A push spring closes the latch of a press clutch. Its moving end sits on the latch; this part is its fixed seat, on the frame.

- The frame has a 16 H7 bore, 27 mm deep, in a spot face 26 mm across.
- The latch has a stem, 7 mm wide and 9.8 thick, inside the spring. It crosses the bore's axis at a right angle, its middle 34 mm off the face.
- As the latch opens, the stem slides 17 mm lengthwise, leans up to 11 degrees and wanders 0.5 mm sideways. It must never jam or come out.
- Spring: 16 mm outside, 12.8 inside. Its end sits 4 mm from the bore's axis, toward the latch.
- Spring force: 28 N closed, 47 N open, once per stroke.
- Yearly need: 200.

The stem has to pass through the seat, so the seat is a fork. I turn it from C45, 24 mm thick to stay inside the spot face, and 44 long, with a 24 mm spigot pressed into the frame.

The outer 20 mm are milled to 8 mm thick, so the spring sits 4 mm from the axis as required. A gap of 10 mm splits this part into two prongs. The stem's middle plane, 34 mm off the face, falls in the middle of their length.

The gap follows from the stem's lean. At 11 degrees a 7 mm stem takes up about 8.7 mm across an 8 mm thick fork, so 10 mm leaves it free. It is still narrower than the spring's 12.8 mm bore, so the coil rests on both prongs and cannot slip through. With 47 N at most, strength decides nothing here.

The model, in FreeCAD:

```python
"""Spring fork."""

import FreeCAD as App
import Part
from FreeCAD import Vector

PRESS = {16: 0.03, 26: 0.055, 42: 0.065, 72: 0.08, 100: 0.09, 104: 0.09}  # on what is pressed into an H7 seat of that size
BROKEN, BEVEL, NOSE = 0.5, 1, 1.5  # edges of cut pieces
POST_SPIGOT_D = 16
POST_SPIGOT_L = 24
SPRING_FORK_D = 24
SPRING_FORK_T = 8
SPRING_FORK_GAP = 10
SPRING_FORK_L = 44
PRONG_L = 20


def flatted_post(d, length, flats, collar):
    """A post with two flats beyond its collar, and a spigot that is pressed into the frame."""
    spigot = (POST_SPIGOT_D + PRESS[POST_SPIGOT_D]) / 2
    corners = [
        (0, -POST_SPIGOT_L),
        (spigot - BROKEN, -POST_SPIGOT_L),
        (spigot, NOSE - POST_SPIGOT_L),
        (spigot, 0),
        (d / 2, 0),
        (d / 2, length - BEVEL),
        (d / 2 - BEVEL, length),
        (0, length),
        (0, -POST_SPIGOT_L),
    ]
    profile = Part.Face(Part.makePolygon([Vector(r, y, 0) for r, y in corners]))
    post = profile.revolve(Vector(0, 0, 0), Vector(0, 1, 0), 360)
    for z in (-d, flats / 2):
        post = post.cut(Part.makeBox(2 * d, length, d - flats / 2, Vector(-d, collar, z)))
    return post


root = SPRING_FORK_L - PRONG_L
fork = flatted_post(SPRING_FORK_D, SPRING_FORK_L, SPRING_FORK_T, root)
gap = Part.makeBox(SPRING_FORK_GAP, PRONG_L, 2 * SPRING_FORK_T, Vector(-SPRING_FORK_GAP / 2, root, -SPRING_FORK_T))

result = fork.cut(gap).removeSplitter()
Part.show(result)
```
